During one-arm exercise the free hand steadies the body on a fixed hold in front of the machine's column. The hold is welded to a block 50 mm wide and 25 mm high that stands out from the column, and its axis there lies 80 mm in front of the column's face. The column is 75 mm wide. Left and right hands each need an upright grip with at least 120 mm of rubber, between two aluminium fittings that are bored 29 mm and cover 14 mm of the hold each. A pull of 500 N may act on one grip in any direction. Sweat and disinfectant reach it daily, and 300 are needed a year.

An inverted U gives both hands an upright grip from one piece and one weld. It is 28 × 3 mm round tube in S235, which slides into the 29 mm fittings.

The legs are 194 mm apart, so each grip stands outside the column's width. They drop 199 mm. After the 42 mm bend, 157 mm of straight tube remains: two 14 mm fittings and 129 mm of rubber. The top has 110 mm of straight, enough for the 50 mm block with room to weld at both ends.

A 500 N pull at mid-grip acts 120 mm below the top: 60 N m on a section modulus of 1334 mm³ is 45 MPa. The top bar sees most at the block's edge, 72 mm inside the leg: at worst 70 N m, or 53 MPa.

The tube is draw-bent in one plane. At 1.5 diameters the bends are tight and want a mandrel. Powder coat protects what the rubber leaves bare.

CAD program (CadQuery, mm):

```python
"""Centre handle, drawn lying down: x runs up and z toward the column.

The origin is the middle of the top bar's axis, 80 mm in front of the column's face.
"""

import cadquery as cq

WALL = 3
HANDLE_D = 28
CENTRE_SPAN = 194
CENTRE_DROP = 199
CENTRE_R = 42
bore = HANDLE_D - 2 * WALL

centre = (
    cq.Workplane("XY")
    .moveTo(-CENTRE_DROP, -CENTRE_SPAN / 2)
    .lineTo(-CENTRE_R, -CENTRE_SPAN / 2)
    .tangentArcPoint((0, -CENTRE_SPAN / 2 + CENTRE_R), relative=False)
    .lineTo(0, CENTRE_SPAN / 2 - CENTRE_R)
    .tangentArcPoint((-CENTRE_R, CENTRE_SPAN / 2), relative=False)
    .lineTo(-CENTRE_DROP, CENTRE_SPAN / 2)
)

result = (
    cq.Workplane("YZ", origin=(-CENTRE_DROP, -CENTRE_SPAN / 2, 0))
    .circle(HANDLE_D / 2)
    .circle(bore / 2)
    .sweep(centre)
)
```
